Load-bearing core of a drone's rotor arm. Radii count from the aircraft's centre, heights from the arm's axis at its root.

- Root: bonded in a level 25.5 mm bore from radius 239.5 to 268. Four M2.5 screws at radius 263, at 45° to the vertical, must hold in it too. The bore's part is held by a polycarbonate stub of the hull, about 48 mm across with a 1.8 mm wall, which is free from radius 145 to 214.
- Around it: a closed shell, non-structural between its ends, 32 mm outside at the root and 30 near the tip. From radius 367 outward it has a 25.5 mm seat, where the core is bonded and takes the motor housing's load. Its centre line is level to radius 270, then rises to 11 at 345 and 31 at 410. The core can enter only from the root end.
- It must stop short of the motor housing's cavity, which a screwdriver's channel brings in to radius 421.
- A wiring loom 7.9 mm across runs through the middle.
- Load: 21 N upward at radius 450, where about 0.21 kg is carried.
- The rotor turns at up to 6,500 rpm, and the arm must not resonate with it.
- 300 a year.

Stiffness decides this part. The rotor's top speed is 108 Hz, with 0.21 kg hung 182 mm beyond the root bore.

Stock 6061-T6 tube of 25 x 1.5 gives 3 × 69,000 × 7,680 / 182³ = 264 N/mm, or about 178 Hz as a plain beam on a rigid root. The housing's height and inertia will lower that, so the first arm's resonance should be measured. Bending stress is only 6 MPa.

The root isn't rigid, though. The hull's stub gives 2,300 × 68,000 / (270² × 69) = 31 N/mm at the rotor, so the mounted arm rings at about 58 Hz, and the rotor meets that at 3,500 rpm. No core can mend this. Before arms are made, the hull must change to carbon-epoxy of the same 1.8 mm, at about 50,000 MPa: with the core that gives 190 N/mm, or about 151 Hz. The rotor's two blades beat on the arm twice a turn, and will still cross that at about 4,500 rpm, so the first arm should be measured on the aircraft, through the whole range of speed.

A straight tube this thick can't lie in the curved shell, and a tube with several bends couldn't be pushed in. So it has one radius throughout, 420 mm, and swings in along its own arc. The arc is 179 mm long, nearly level at the root and 23° up at the tip, and follows the shell's centre within about a millimetre.

The 22 mm bore leaves ample room for the loom. Four cross holes take the M2.5 threads, which are tapped through the root bore's wall and the tube in one pass, so that they line up.

CAD program (FreeCAD, mm):

```python
"""Arm spar. It carries the motor housing from the root bore, and on a rigid root it rings above the rotor's top speed"""

import math
import FreeCAD as App
import Part
from FreeCAD import Vector

STUB_R = 235
ARM_SCREW_R = 263
SCREW_CLOCK = (45, 135, 225, 315)
SPAR_D, SPAR_WALL = 25, 1.5  # stock tube
SPAR_BEND, SPAR_ROOT, SPAR_TIP = 420, -1.4, 23  # radius, and the slopes of its ends: it is one arc, so that it swings into the closed shell
SPAR_LEVEL, SPAR_DROP = 16, 0.15  # where it lies level in the root bore, outward from STUB_R, and how far under the axis, which evens its glue line
FRONT = Vector(0, -1, 0)


def polar(length, angle):
    return length * math.cos(math.radians(angle)), length * math.sin(math.radians(angle))


SPAR_AXIS = Vector(STUB_R + SPAR_LEVEL, 0, SPAR_BEND - SPAR_DROP)


def spar_rod(radius):
    """A solid rod along the spar's arc, from root to tip."""
    down, out = polar(SPAR_BEND, SPAR_ROOT)
    circle = Part.Circle(SPAR_AXIS + Vector(out, 0, -down), Vector(down, 0, out), radius)
    disc = Part.Face(Part.Wire(circle.toShape()))
    return disc.revolve(SPAR_AXIS, FRONT, SPAR_TIP - SPAR_ROOT)


def spar_tap(clock):
    """A screw's tap hole, square to the spar's wall."""
    up, side = polar(1, clock)
    outward = Vector(0, -side, up)
    base = Vector(ARM_SCREW_R, 0, 0) + outward * (SPAR_D / 2 - 6 / 2)
    return Part.makeCylinder(2.5 / 2, 6, base, outward)


spar = spar_rod(SPAR_D / 2).cut(spar_rod(SPAR_D / 2 - SPAR_WALL))
for clock in SCREW_CLOCK:
    spar = spar.cut(spar_tap(clock))

result = spar
Part.show(result)
```
